The upper arm of a robot is an open casting on its left side. This cover closes it over the elbow's cable loop and the plugs of the harness. y is measured from the arm's middle plane, z up from the shoulder axis; the elbow axis is at x = 0, z = 445.

- Joint face at y = 63, from a step at z = 127 up to the round end at z = 521.
- M4 threads in that face at (x, z) = (±61, 447), (33, 243) and (−72, 243).
- The outside must carry on the arm's own surface, which at z = 127 stands only 6 mm beyond the joint face.
- The cable loop reaches 65 mm from the elbow axis and out to y = 88. As laid, it is drawn in to 60 mm towards the round end and to 54 mm beside the threads at (±61, 447). Its clamp on the forearm reaches y = 92. Loop and clamp move and must not rub.
- Technicians take the cover off to change cables.
- It gets knocks, and is wiped with alcohol.
- 250 a year.

What lies underneath sets the depth. The loop reaches y = 88, so the cover's flat outside is put at 101 with a 4 mm wall. That leaves 9 mm of air over the loop and 5 mm over its clamp, but only about 3 mm where the cover rounds off at its end, and that only as the loop is laid: swung out there to its full 65 mm, it would press into the cover by 1 to 2 mm. A first cover must show no rub marks there after the elbow has run through its whole travel. If it does, the loop must be drawn in a little through its clamp on the arm, and the travel run again. Towards the shoulder the cover thins to about 6 mm, where it meets the arm's surface at the step, with a 0.5 mm seam.

It comes off often and takes knocks, so it is metal like the arm: A356, sand cast with its open side up. The hollow's end wall leans, so the sand lets go. The screw bosses and their webs are over 30 mm deep, and straight sides would tear it, so they taper by 1°, thickest at the cover's roof. Only the rim and screw holes are machined, from 2 mm of stock, and paint hides the rest.

Four M4 screws hold it, with their heads sunk in 8 mm holes. Their bosses, 12 mm across at the joint face and 13 mm at the roof, are joined to the side walls by short webs, which stiffen them. The seats lie at two depths, 18 and 13 mm above the joint face, because the cover is shallower at its lower pair.

The upper pair doesn't use the arm's threads at (±61, 447). Bosses there would come within 55 mm of the elbow axis, so the loop as laid would pass them by only 1 to 2 mm, and would rub on them as it moves. These two screws therefore sit nearer the shoulder, at (x, z) = (50, 365) and (−64, 403). Both are at least 76 mm from the elbow axis, which leaves 5 mm between the bosses and the loop's widest reach, and as much beside the loop's clamp on the arm. They can't just slide along at x = ±61: one head would break out through the cover's side, and the other boss would all but touch a rib of the arm. The round end reaches 118 mm past the nearer of them, about as far as the step lies from the lower pair. The arm's designer is asked to move the two upper M4 threads to the same places; without them this cover can't be screwed down at its upper pair.

The part in FreeCAD (millimetres):

```python
"""Left arm cover."""

import math
import FreeCAD as App
import Part
from FreeCAD import Vector

STOCK = 2  # machining stock on castings
DRAFT = 1
CLEAR = {2: 2.4, 2.5: 2.9, 3: 3.4, 4: 4.5, 5: 5.5, 6: 6.6, 8: 9, 10: 11}  # ISO 273
COVER_WALL = 4
SEAM = 0.5
ARM_SEAM = 63
ARM_FLAT = 101
ARM_COVER_Z = 127
ARM_ROWS = [(-8, 62, -79, 78, 6, 6, 0), (30, 63, -84, 74, 5.5, 6, -5), (80, 64, -88, 66, 5, 5.5, -11), (127, 69, -91, 58, 5, 5, -17),
            (185, 84, -92, 53, 5, 4.2, -21), (240, 97, -93, 52, 4.6, 4.2, -21), (300, 105, -90, 54, 4.2, 4.2, -18), (370, 107, -83, 65, 4.2, 4.2, -9),
            (445, 107, -76, 76, 4.2, 4.2, 0)]
ARM_CROWN = 76
ARM_COVER_SCREWS = [(50, 365), (-64, 403), (33, 243), (-72, 243)]  # the upper two keep clear of the elbow's cable loop
ARM_COVER_SEATS = [81, 81, 76, 76]
ARM_COVER_WEBS = [40, -40, 40, -40]  # from each screw out through the wall, along x


def spline(points, start, end):
    """A cubic through the points at parameters 0, 1, 2 and so on, with these end derivatives."""
    second, last_but_one = points[0] + start * (1 / 3), points[-1] - end * (1 / 3)
    n = len(points) - 2
    diagonal = [7, *[8] * (n - 2), 7]
    right = [p * 12 for p in points[1:-1]]
    right[0] = right[0] - second * 3
    right[-1] = right[-1] - last_but_one * 3
    for i in range(1, n):
        factor = 2 / diagonal[i - 1]
        diagonal[i] -= 2 * factor
        right[i] = right[i] - right[i - 1] * factor
    inner = [right[-1] * (1 / diagonal[-1])]  # from the last pole back to the first
    for i in reversed(range(n - 1)):
        inner.append((right[i] - inner[-1] * 2) * (1 / diagonal[i]))
    poles = [points[0], second, *inner[::-1], last_but_one, points[-1]]
    curve = Part.BSplineCurve()
    curve.buildFromPolesMultsKnots(poles, [4, *[1] * n, 4], [float(k) for k in range(n + 2)], False, 3)
    return curve.toShape()


def section(z, half, rear, front, full_front, full_rear, mid):
    """Two halves of a superellipse at height z; a fullness of 2 is an ellipse, 6 nearly square."""
    edges, count = [], 14
    for reach, power in ((front - mid, full_front), (rear - mid, full_rear)):
        fine = []
        for k in range(401):
            t = k * math.pi / 400
            x = mid + reach * (abs(math.sin(t)) ** (2 / power) if 0 < k < 400 else 0)
            fine.append(Vector(x, half * math.copysign(abs(math.cos(t)) ** (2 / power), math.cos(t)), z))
        run = [0]
        for a, b in zip(fine, fine[1:]):
            run.append(run[-1] + (b - a).Length)
        points = [fine[0]]
        for k in range(1, count):
            s = run[-1] * k / count
            i = max(j for j, length in enumerate(run) if length <= s)
            points.append(fine[i] + (fine[i + 1] - fine[i]) * ((s - run[i]) / (run[i + 1] - run[i])))
        points.append(fine[-1])
        way = Vector(math.copysign(run[-1] / count, reach), 0, 0)
        edges.append(spline(points, way, way * -1))
    return Part.Wire(edges)


def even(rows, count=30):
    """Rows at even steps, on curves that pass through the given ones and never overshoot them."""
    steps = [math.hypot(b[0] - a[0], max(abs(v - u) for u, v in zip(a[1:4], b[1:4]))) for a, b in zip(rows, rows[1:])]
    rates = [[(v - u) / h for u, v in zip(a, b)] for a, b, h in zip(rows, rows[1:], steps)]
    slopes = [rates[0], *([2 * p * q / (p + q) if p * q > 0 else 0 for p, q in zip(a, b)] for a, b in zip(rates, rates[1:])), rates[-1]]
    for i in range(count):
        s, k = i * sum(steps) / (count - 1), 0
        while k < len(steps) - 1 and s > steps[k]:
            s, k = s - steps[k], k + 1
        t, h = s / steps[k], steps[k]
        yield [(1 + 2 * t) * (1 - t) ** 2 * a + t * (1 - t) ** 2 * h * p + t * t * (3 - 2 * t) * b + t * t * (t - 1) * h * q
               for a, b, p, q in zip(rows[k], rows[k + 1], slopes[k], slopes[k + 1])]


def flowing(rows, crown, wall):
    """A loft through the rows, closed over the last one by a round crown; with wall, the room inside it."""
    rows = [(z, half - wall, rear + wall, front - wall, *rest) for z, half, rear, front, *rest in rows]
    z, half, rear, front, full, _, mid = rows[-1]
    for angle in (15, 30, 45, 58, 68, 76, 82):
        across, up = math.cos(math.radians(angle)), math.sin(math.radians(angle))
        rows.append((z + (crown - wall) * up, half * (1 - up ** full) ** (1 / full), mid + (rear - mid) * across, mid + (front - mid) * across,
                     *[full - (full - 2.6) * up] * 2, mid))
    return Part.makeLoft([section(*row) for row in even(rows)], True, False, False, 8)


def arm_skin(wall=0):
    flat = ARM_FLAT - wall
    return flowing(ARM_ROWS, ARM_CROWN, wall).common(Part.makeBox(400, 2 * flat, 700, Vector(-200, -flat, -100)))


def block(corners):
    """A polygon of corners (y, z), extruded across the whole arm."""
    points = [Vector(-200, y, z) for y, z in corners]
    return Part.Face(Part.makePolygon([*points, points[0]])).extrude(Vector(400, 0, 0))


def slot(x0, x1, y, z, r):
    """A slot at depth y, with its end arcs centred on x0 and x1."""
    return Part.Wire([
        Part.LineSegment(Vector(x0, y, z + r), Vector(x1, y, z + r)).toShape(),
        Part.Arc(Vector(x1, y, z + r), Vector(x1 + r, y, z), Vector(x1, y, z - r)).toShape(),
        Part.LineSegment(Vector(x1, y, z - r), Vector(x0, y, z - r)).toShape(),
        Part.Arc(Vector(x0, y, z - r), Vector(x0 - r, y, z), Vector(x0, y, z + r)).toShape(),
    ])


def cover_casting():
    rim, low, hollow = ARM_SEAM - STOCK, ARM_COVER_Z + SEAM, ARM_COVER_Z + 8
    room = arm_skin(COVER_WALL).common(block([(rim - 1, hollow), (200, hollow + 6), (200, 600), (rim - 1, 600)]))
    # bosses and webs are 12 wide at the joint face, and thicker towards the roof, so the sand lets go
    for (x, z), web in zip(ARM_COVER_SCREWS, ARM_COVER_WEBS):
        x0, x1 = sorted((x, x + web))
        ends = [slot(x0, x1, ARM_SEAM + up, z, 6 + up * math.tan(math.radians(DRAFT))) for up in (-5, 40)]
        room = room.cut(Part.makeLoft(ends, True, True))
    casting = arm_skin().common(block([(rim, low), (200, low + 2.5), (200, 600), (rim, 600)]))
    return casting.cut(room)


# rim
cover = cover_casting().cut(Part.makeBox(1500, STOCK + 1, 1500, Vector(-750, ARM_SEAM - STOCK - 1, -750)))

# screws and screw heads
for (x, z), level in zip(ARM_COVER_SCREWS, ARM_COVER_SEATS):
    depth = max(ARM_COVER_SEATS) + 1 - ARM_SEAM
    cover = cover.cut(Part.makeCylinder(CLEAR[4] / 2, depth, Vector(x, ARM_SEAM, z), Vector(0, 1, 0)))
    cover = cover.cut(Part.makeCylinder(4, 20, Vector(x, level, z), Vector(0, 1, 0)))

result = cover
Part.show(result)
```
